Between the last two joints of a palletizing robot, a link has to carry the tool's joint beside the wrist. Measured from the wrist joint's axis and its output face, a coupling plug of 89.95 mm, 22 mm long with eight radial M6 threads at half its length, stands out from the face, and the cables and the air tube come through its 44 mm bore; the tool joint's axis crosses the wrist axis at right angles 154 mm from that face, and its own output face lies 72 mm below the wrist axis. The tool joint has a 104 mm rim 28 mm long, then a 75.9 mm body with eight M4 screws on an 86 mm circle, and reaches 136 mm back to a 74 mm circuit board whose plugs must be within reach; 30 kg hang on its axis, the wrist turns with up to 200 N m, splashes must stay out, and 200 links are needed a year.

Two short barrels at right angles, both hollow: that is cast in sand from A356, and then socket, joint seat and cap seat are milled. The core is held at three openings which the link needs anyway.

The stub toward the wrist has a 90 mm socket, with a 5 mm wide step that stops the plug. Its eight countersunk screws share the wrist's torque: 200 / (8 x 0.045) = 556 N each. In the 5 mm wall behind the socket the same torque gives 200,000 / (2π x 50.5² x 5) = 2.5 MPa, so that wall is not a question of strength.

The drum is about 110 mm wide. Its seat for the tool joint is a 15 mm thick web with a 76 mm bore, so the joint goes in whole, board first. A 64 mm opening at the tail gives access to the plugs, and an O-ring cap shuts it. Liquid gasket on the socket's step and under the tool joint's rim keeps splashes out of the other two openings. A 12 mm fillet joins the barrels.

CAD program (build123d, mm):

```python
"""Wrist link. The wrist joint's axis (J5) is y, with its output face at y = -156 and the link beyond it; x points down, and the tool joint's axis (J6) runs along x at y = -310."""

import functools
import math
from types import SimpleNamespace
from build123d import *

WRIST_OFFSET = 310
J5_FACE = -156
J6_FACE = 72
PILOT_PLAY = 0.05
LEAD_IN = 0.5
WRIST_WALL = 5
DRUM_ROWS = ((44, -366, -254, 56), (0, -365, -253, 55), (-50, -359, -247, 50), (-98, -351, -261, 45))
DRUM_STUB = ((54, J5_FACE), (53, -210), (51, -255), (45, -310))
COUPLING = SimpleNamespace(d=90, play=PILOT_PLAY, bore=44, length=22, grip=5, m=6, screw=20, head=53.3, row=11, angles=range(0, 360, 45))
DRUM_CAP = SimpleNamespace(dome=((45, 0), (40, 16), (25, 24), (0, 26)), bore=64, pcd=74, m=4, count=3)
CAP_LEDGE, CAP_THREAD = 14, 7  # the casting's rim behind a cap, deep enough for blind threads
SMALL = SimpleNamespace(name="small", journal=25, race_d=37, race_w=7, seal_d=32, shaft_bore=20, cam_seat=24, shoulder=27.5, rotor_seat=30, collar=33,
                        hub_seat=24, disc_seat=23, tube_d=18, tube_press=0.05, hub_press=0.05, tube_bore=15, brake_d=54, brake_w=13, brake_pcd=46, m=3, brake_screw=16, disc_d=34,
                        board_d=74, board_hole=20, post_pcd=63, lead_r=25, lead_d=4, motor_plug=32, power_r=22, plug_r=27, bus_y=9.5, brake_nm=1.5, race="61805")
GEAR_WALL = 13
REAR_FLANGE = 8
REAR_SPIGOT = 2
READER = 3
DISC = 4
AIR_GAP = 0.5


def joint_size(winding_d=None, **sizes):
    """A joint's sizes, with the depth of each station behind its output face. A stator with a narrower front winding (winding_d) is seated by its stack."""
    s = SimpleNamespace(winding_d=winding_d, **sizes)
    s.bearing_end = s.sensor_t + s.bearing_w
    s.gear_end = s.gear_start + s.cup_l
    s.wall_end = s.gear_end + GEAR_WALL
    s.stator_start = s.wall_end + 1
    s.rotor_start = s.stator_start + (s.stator_l - s.stack) / 2
    s.stator_seat = s.rotor_start if winding_d else s.stator_start
    s.housing_end = s.stator_start + s.stator_l + REAR_SPIGOT + 1
    s.brake_start = s.housing_end + REAR_FLANGE
    s.brake_end = s.brake_start + s.frame.brake_w
    s.disc_start = s.brake_end + READER + AIR_GAP
    s.ring_start = s.disc_start + DISC + 2
    s.board = s.ring_start + DISC + AIR_GAP + READER
    return s


S20 = joint_size(name="20", frame=SMALL, ratio=50, sensor_d=68, sensor_t=9, hub_d=36, window_r=21, window_w=5, beam=4, dowel=4, link_bore=38,
                 out_pcd=59, out_m=4, out_n=8, out_l=25, bearing_bore=50, split=69, bearing_d=94, bearing_w=12,
                 case_pcd=86, case_m=4, case_n=8, case_l=25, gear_start=23, cup_d=52, cup_l=28, boss_t=5, flex_pcd=28, flex_m=4, flex_n=8, flex_l=25,
                 spline_d=70, spline_w=7, spline_pcd=62, spline_m=3, spline_n=8, spline_l=12, rim_d=104, rim_end=28, body_d=76, body_end=62,
                 motor_d=75, stator_d=58, stator_l=28, stack=16, rotor_d=38)
PITCH = {2.5: 0.45, 3: 0.5, 4: 0.7, 5: 0.8, 6: 1, 8: 1.25, 10: 1.5, 12: 1.75, 16: 2}
CLEARANCE = {2.5: 2.9, 3: 3.4, 4: 4.5, 5: 5.5, 6: 6.6, 8: 9, 10: 11, 12: 13.5, 16: 17}
TO_X = Rot(0, 90, 0)
TO_MINUS_X = Rot(0, -90, 0)
TO_Y = Rot(-90, 0, 0)
FLIP = Rot(180, 0, 0)
J5_AT = Pos(0, J5_FACE, 0) * TO_Y
J6_AT = Pos(J6_FACE, -WRIST_OFFSET, 0) * TO_MINUS_X * Rot(0, 0, -90)
DRUM_CAP.at = Pos(DRUM_ROWS[-1][0], sum(DRUM_ROWS[-1][1:3]) / 2, 0) * TO_MINUS_X
COUPLING.at = J5_AT * FLIP
DRUM_END = Pos(DRUM_STUB[0][0] + 1, -WRIST_OFFSET, 0) * TO_X


def up(z):
    return Pos(0, 0, z)


def bolt_circle(at, pcd, count, start=None, flip=False):
    """Places on a circle, half a pitch off the x axis unless a start is given. z points out of the work."""
    start = 180 / count if start is None else start
    return [at * Rot(0, 0, start + k * 360 / count) * Pos(pcd / 2, 0, 0) * (FLIP if flip else Pos()) for k in range(count)]


def drill(places, d, depth):
    with Locations(*places):
        Cylinder(d / 2, depth, align=(Align.CENTER, Align.CENTER, Align.MAX), mode=Mode.SUBTRACT)


def tapped_depth(m, engaged):
    return math.ceil(engaged + 2 * PITCH[m])


def tap(places, m, engaged):
    """Blind threads: tapped two pitches past the screw's tip, and drilled three more."""
    depth = tapped_depth(m, engaged)
    drill(places, m, depth)
    drill(places, m - PITCH[m], depth + 3 * PITCH[m])


def rod(at, d, start, end):
    """A cylinder along z of a frame."""
    return Solid.make_cylinder(d / 2, end - start, Plane(at * up(start)))


def cut(*solids):
    for solid in solids:
        add(solid, mode=Mode.SUBTRACT)


def mouth(at, d, z=0):
    """The lead-in of a bore that runs from z along the frame's z."""
    return Solid.make_cone(d / 2 + LEAD_IN, d / 2 - LEAD_IN, 2 * LEAD_IN, Plane(at * up(z)))


def case_holes(s, at, z, flip=True):
    return bolt_circle(at * up(z), s.case_pcd, s.case_n, flip=flip)


def duct(rows, wall=0):
    """A smooth solid through upright ovals, each (x, y0, y1, half width) or, slanted, (x0, y0, x1, y1, half width). With a wall: the room inside."""
    ovals = []
    for row in rows:
        x0, y0, x1, y1, half = row if len(row) == 5 else (row[0], row[1], row[0], row[2], row[3])
        a, b = Vector(x0, y0), Vector(x1, y1)
        across = (a - b).normalized() * ((a - b).length / 2 - wall)
        points = [(a + b) / 2 + across * math.cos(k * math.pi / 8) + Vector(0, 0, half - wall) * math.sin(k * math.pi / 8) for k in range(16)]
        ovals.append(Wire([Edge.make_spline(points, periodic=True, parameters=list(range(17)))]))
    return Solid.make_loft(ovals)


def barrel(outline, wall=0, seam=1):
    """A smooth solid about y through (radius, y)."""
    points = [(seam * (r - wall), y) for r, y in outline]
    with BuildPart() as body:
        with BuildSketch():
            with BuildLine():
                Spline(points)
                Polyline(points[-1], (0, points[-1][1]), (0, points[0][1]), points[0])
            make_face()
        revolve(axis=Axis.Y)
    return body.part.solid()


def blended(a, b, radius):
    """Two bodies as one, with a fillet where they meet."""
    both = a + b
    return both.solid().fillet(radius, new_edges(a, b, combined=both))


def behind(body, at, z=0):
    """What lies behind a face: under height z of the frame."""
    return (body - rod(at, 3000, z, z + 1500)).solids().sort_by(SortBy.VOLUME)[-1]


@functools.cache
def drum_skin():
    body = blended(duct(((J6_FACE, *DRUM_ROWS[0][1:]), *DRUM_ROWS)), barrel(DRUM_STUB), 12)
    return behind(body, DRUM_END)


@functools.cache
def drum_room():
    drum = behind(duct(DRUM_ROWS, WRIST_WALL), DRUM_CAP.at, -CAP_LEDGE)
    room = drum + behind(barrel(DRUM_STUB, WRIST_WALL), J5_AT, -COUPLING.length - WRIST_WALL)
    return room - rod(J6_AT, S20.rim_d + 22, 0, S20.rim_end + 15)


def cross_screws(p, at):
    return [at * Rot(0, 0, angle) * Pos(p.head, 0, p.row) * TO_X for angle in p.angles]


def countersink(p, at):
    drill(cross_screws(p, at), CLEARANCE[p.m], p.head - p.d / 2 + 2)
    cut(*[Solid.make_cone(p.m / 2, 1.12 * p.m + 10, 0.62 * p.m + 10, Plane(place * up(-0.62 * p.m))) for place in cross_screws(p, at)])


def cap_screws(cap, at, z=0):
    return bolt_circle(at * up(z), cap.pcd, cap.count)


def cap_seat(cap):
    cut(rod(cap.at, cap.bore, -CAP_LEDGE - 1, 1), mouth(cap.at * FLIP, cap.bore))
    tap(cap_screws(cap, cap.at), cap.m, CAP_THREAD)


def joint_seat(s, at, depth):
    cut(rod(at, s.body_d, s.rim_end - 1, s.rim_end + depth), mouth(at, s.body_d, s.rim_end))


DRUM_FACE_D = S20.rim_d + 12  # the face that J6 seats on

p = COUPLING
with BuildPart() as link:
    add(drum_skin())
    cut(rod(J6_AT, DRUM_FACE_D, 0, S20.rim_end))
    cut(drum_room(), rod(p.at, p.d, -1, p.length), mouth(p.at, p.d), rod(p.at, p.d - 10, 0, p.length + WRIST_WALL + 1))
    joint_seat(S20, J6_AT, 16)
    tap(case_holes(S20, J6_AT, S20.rim_end), S20.case_m, 6)
    cap_seat(DRUM_CAP)
    countersink(p, p.at)

result = link.part
```
